When a palletizing robot overruns its range, a post on the moving link has to take the blow. Each robot has three alike, one under the turret and two in the elbow, so 900 a year. Every post stands in a cast-iron seat of 44 mm H7, 14 mm deep, with an M16 thread in the seat's floor. Measured from the face round the seat, the turret's post is pushed sideways with 94 kN, spread from 15 to 40 mm up; those in the elbow take 93 kN from a 20 mm round sleeve centred 30 mm up, and nothing may stand higher than 48 mm. The place is dry and indoors.

The elbow is the harder case: 93 kN × 30 mm = 2.8 kN m at the face. A 44 mm post with a 17.5 mm hole has a section modulus of 8,150 mm³ there, so it sees about 340 MPa. Heat-treated 42CrMo4 bears that; mild steel would bend.

The post fills its seat with 0.04 mm of play, so the iron's wall takes the push and the screw isn't sheared. One M16 screw down the middle holds it against tipping, and a crash test should prove that joint. The screw's head sinks into a 25 mm counterbore that starts 21 mm above the face, so the bending section at the face keeps the smaller hole.

A height of 40 mm covers both contacts and stays under the limit. The post is round, so it can go in at any angle and one piece serves all three places. It is turned from heat-treated bar, drilled, counterbored and blackened, with 0.8 mm chamfers to lead it in.

CAD program (build123d, mm):

```python
"""Stop buffer."""

from build123d import *

LEAD_IN = 0.8
PLAY = 0.04
CLEARANCE = {3: 3.4, 4: 4.5, 5: 5.5, 6: 6.6, 8: 9, 10: 11, 12: 13.5, 16: 17.5, 20: 22}  # ISO 273
HEAD = {3: 5.5, 4: 7, 5: 8.5, 6: 10, 8: 13, 10: 16, 12: 18, 16: 24}  # ISO 4762


def moved(plane, x=0, y=0, turn=0):
    return Plane(plane.location * Pos(x, y) * Rot(0, 0, turn))


BUFFER_D, BUFFER_HEIGHT, BUFFER_SUNK, BUFFER_GRIP, BUFFER_SCREW = 44, 40, 14, 21, 16
BUFFER_STEPS, BUFFER_SINK = [(BUFFER_D - PLAY, -BUFFER_SUNK, BUFFER_HEIGHT)], HEAD[BUFFER_SCREW] + 1


def half_section(points, frame=Plane.XY, corner=0):
    """Radius and height about a frame's z, ready to revolve; corners off the axis may be rounded."""
    face = Face(Wire.make_polygon(points))
    if corner:
        face = face.fillet_2d(corner, [v for v in face.vertices() if v.X > 0])
    return frame.location * (Plane.XZ * face)


def shaft_outline(steps, bore=0, edge=0.5):
    """Radius and height round a turned piece of steps (diameter, from, to), chamfered at both ends."""
    (r0, z0), *between, (r1, z1) = [(d / 2, z) for d, a, b in steps if b > a for z in (a, b)]
    return [(bore / 2, z0), (r0 - edge, z0), (r0, z0 + edge), *between, (r1, z1 - edge), (r1 - edge, z1), (bore / 2, z1)]


def circles(points, d, plane=Plane.XY):
    return [moved(plane, *p) * Face(Wire.make_circle(d / 2)) for p in points]


with BuildPart() as buffer:
    revolve(half_section(shaft_outline(BUFFER_STEPS, CLEARANCE[BUFFER_SCREW], LEAD_IN)), Axis.Z)
    extrude(circles([(0, 0)], BUFFER_SINK, Plane.XY.offset(BUFFER_GRIP)), BUFFER_HEIGHT, mode=Mode.SUBTRACT)

result = buffer.part
```
